Design the inner half of a toy robot's forearm, which closes on its outer half and holds the elbow between them. From the elbow's axis and the seam, the outer half has a body 9 mm wide from 4.6 to 15 mm along the arm, and two 1.6 mm pins at 7.6 and 12 mm that stand 2.6 mm past the seam; the upper arm's end is 3.6 mm thick, centred on the seam, and carries a 3.0 mm cross pin that ends 3.9 mm from it. The elbow turns 239° by hand, has to hold a 2 g forearm whose centre is 12 mm out, and must slip well below 35 mN m, where the shoulder starts to move; a child presses the halves together, and 400,000 are needed yearly.

Holding the forearm takes only 2 g x 12 mm = 0.24 mN m, so the elbow needs a light, steady drag more than strength. Moulded ABS gives that with ribs in the socket itself.

The body follows the outer half, 9 mm wide and 5 mm deep. At the elbow it becomes a round cheek of 5.2 mm radius that starts 2.0 mm from the seam, 0.2 mm clear of the upper arm. Its socket is 2.1 mm deep, and the 3.0 mm pin enters by 1.9. Three ribs squeeze the pin by 0.08 mm on the diameter, over only 0.6 mm of its length, which keeps the elbow's grip below the shoulder's.

Two sockets, 3.2 mm deep, take the outer half's pins and hold them with the same kind of ribs. A pocket on either side of them keeps the body from being a thick lump that would sink. A low boss with a short groove finishes the cheek.

The model, in build123d:

```python
"""Forearm plate."""

import math
from build123d import *

WALL, DRAFT, RIB_DRAFT = 1.2, 1, 0.6
PLAY, TIGHT = 0.2, 0.08  # on the diameter of a running fit, and of a clip or crush fit
SLIP, RIB_L = 0.04, 1  # a pin slips into its drafted socket and crushes three thin ribs over this length, so that a thumb closes it
LEAD = 0.3
BAR = 3
PIN = 1.6
ELBOW_GRIP = 0.6
ELBOW_R = 5.2
FOREARM_W = 9
FOREARM_IN = 5
FOREARM_PINS = [(7.6, 0), (12, 0)]
CUT = Mode.SUBTRACT


def turned(point, angle, about=(0, 0)):
    c, s = math.cos(math.radians(angle)), math.sin(math.radians(angle))
    return about[0] + c * point[0] - s * point[1], about[1] + s * point[0] + c * point[1]


def heading(a, b):
    return math.degrees(math.atan2(b[1] - a[1], b[0] - a[0]))


def lean(height, angle=DRAFT):
    return abs(height) * math.tan(math.radians(angle))


def box(x0, x1, y0, y1):
    return [(x0, y0), (x1, y0), (x1, y1), (x0, y1)]


def inset(outline, by):
    """The outline with each side moved in."""
    sides = list(zip(outline, outline[1:] + outline[:1]))
    way = math.copysign(1, sum(a[0] * b[1] - a[1] * b[0] for a, b in sides))
    normals = [turned((0, way), heading(a, b)) for a, b in sides]
    mitres = [(m[0] + n[0], m[1] + n[1], 1 + m[0] * n[0] + m[1] * n[1]) for m, n in zip(normals[-1:] + normals, normals)]
    return [(x + by * u / k, y + by * v / k) for (x, y), (u, v, k) in zip(outline, mitres)]


def ring(outline, z, corner=0):
    wire = Wire.make_polygon([(x, y, z) for x, y in outline])
    if not corner:
        return wire
    edges, ends = [], []
    for a, b, c in zip(outline[-1:] + outline, outline, outline[1:] + outline[:1]):
        a, b, c = Vector(*a, z), Vector(*b, z), Vector(*c, z)
        back = min(corner, (a - b).length * 0.4, (c - b).length * 0.4)
        ends.append((b + (a - b).normalized() * back, b + (c - b).normalized() * back, b - a))
    for (start, end, way), (following, _, _) in zip(ends, ends[1:] + ends[:1]):
        edges += [Edge.make_tangent_arc(start, way, end), Edge.make_line(end, following)]
    return Wire(edges)


def hull(levels, corner=0, ruled=True):
    """A loft through outlines, each given with its height."""
    return Solid.make_loft([ring(outline, z, corner) for z, outline in levels], ruled)


def slab(outline, z0, z1, bevel=0, wall=0, draft=DRAFT, corner=0):
    """A block that narrows from z0 to z1, its far edge bevelled. With wall: the room inside it, open at z0."""
    way = math.copysign(1, z1 - z0)
    top, bevel = z1 - way * wall, max(bevel - 0.6 * wall, 0)
    levels = [(z0 - way * bool(wall), wall - lean(bool(wall), draft)), (top - way * bevel, wall + lean(top - way * bevel - z0, draft))]
    levels += [(top, levels[1][1] + bevel)] * bool(bevel)
    return hull([(z, inset(outline, by)) for z, by in levels], corner)


def post(at, d, z0, z1, draft=DRAFT):
    """A boss or core pin, d across at z0 and narrowing toward z1."""
    foot = Plane((*at, z0), x_dir=(1, 0, 0), z_dir=(0, 0, z1 - z0))
    return Solid.make_cone(d / 2, d / 2 - lean(z1 - z0, draft), abs(z1 - z0), foot) if draft else Solid.make_cylinder(d / 2, abs(z1 - z0), foot)


def lathe(profile, at, z0, z1):
    foot = Plane((*at, z0), x_dir=(1, 0, 0), z_dir=(0, 0, z1 - z0))
    return foot * Solid.revolve(Face(Wire.make_polygon([(r, 0, z) for r, z in profile])), 360, Axis.Z)


def socket(at, d, z0, z1, draft=0):
    """A hole with a lead-in at its mouth, z0."""
    high = abs(z1 - z0)
    return lathe([(0, 0), (d / 2 + LEAD / 2, 0), (d / 2, LEAD), (d / 2 - lean(high, draft), high), (0, high)], at, z0, z1)


def gripper(at, d, z0, z1, pin=None, grip=RIB_L):
    """A socket for a pin of d that enters so far. Three thin ribs without draft run down to z1, and the last of the pin's shank crushes them over grip."""
    deep, tip, foot = abs(z1 - z0), (d - TIGHT) / 2, d / 2 + PLAY
    start = deep - grip if pin is None else pin - LEAD - grip
    rib = [(tip, 0), (foot, tip - foot), (foot, foot - tip)]
    ribs = [slab([turned(p, angle, at) for p in rib], z0 + math.copysign(max(start, LEAD), z1 - z0), z1, draft=0) for angle in (90, 210, 330)]
    return socket(at, d + SLIP + 2 * lean(deep, RIB_DRAFT), z0, z1, RIB_DRAFT).cut(*ribs)


def slot(at, length, width, angle, z0, z1, draft=DRAFT):
    """An oblong, of these sizes at z0 and narrowing toward z1."""
    with BuildSketch(Plane((*at, z0), x_dir=(*turned((1, 0), angle), 0), z_dir=(0, 0, z1 - z0))) as oblong:
        SlotOverall(length, width)
    return Solid.extrude_taper(oblong.sketch.face(), (0, 0, z1 - z0), draft) if draft else Solid.extrude(oblong.sketch.face(), (0, 0, z1 - z0))


def forearm_half(depth):
    """The body of a forearm half and its cheek at the elbow; the seam is at Z = 0."""
    half = FOREARM_W / 2
    with BuildPart() as body:
        add([slab(box(4.6, 15, -half, half), 0, depth, 0.8), slab(box(0, 6, -half + 0.1, half - 0.1), 2, depth, 0.7)])
        add(lathe([(0, 0), (ELBOW_R, 0), (ELBOW_R - 0.05, 2.5), (ELBOW_R - 0.8, 3.2), (0, 3.2)], (0, 0), 2, 3))
        add([slab(box(5.8, 13.8, side * 1.9, side * (half - WALL)), 0, depth - WALL) for side in (-1, 1)], mode=CUT)
        add(gripper((0, 0), BAR, 2, 4.1, 1.9, ELBOW_GRIP), mode=CUT)
    return body.part


with BuildPart() as inner:
    add(forearm_half(FOREARM_IN))
    add(post((0, 0), 5, 5, 5.6, 10))
    add([slot((2, 0), 2.4, 1.1, 0, 5.7, 5.2, 0), *[gripper(at, PIN, 0, 3.2, 2.6) for at in FOREARM_PINS]], mode=CUT)

result = inner.part
```
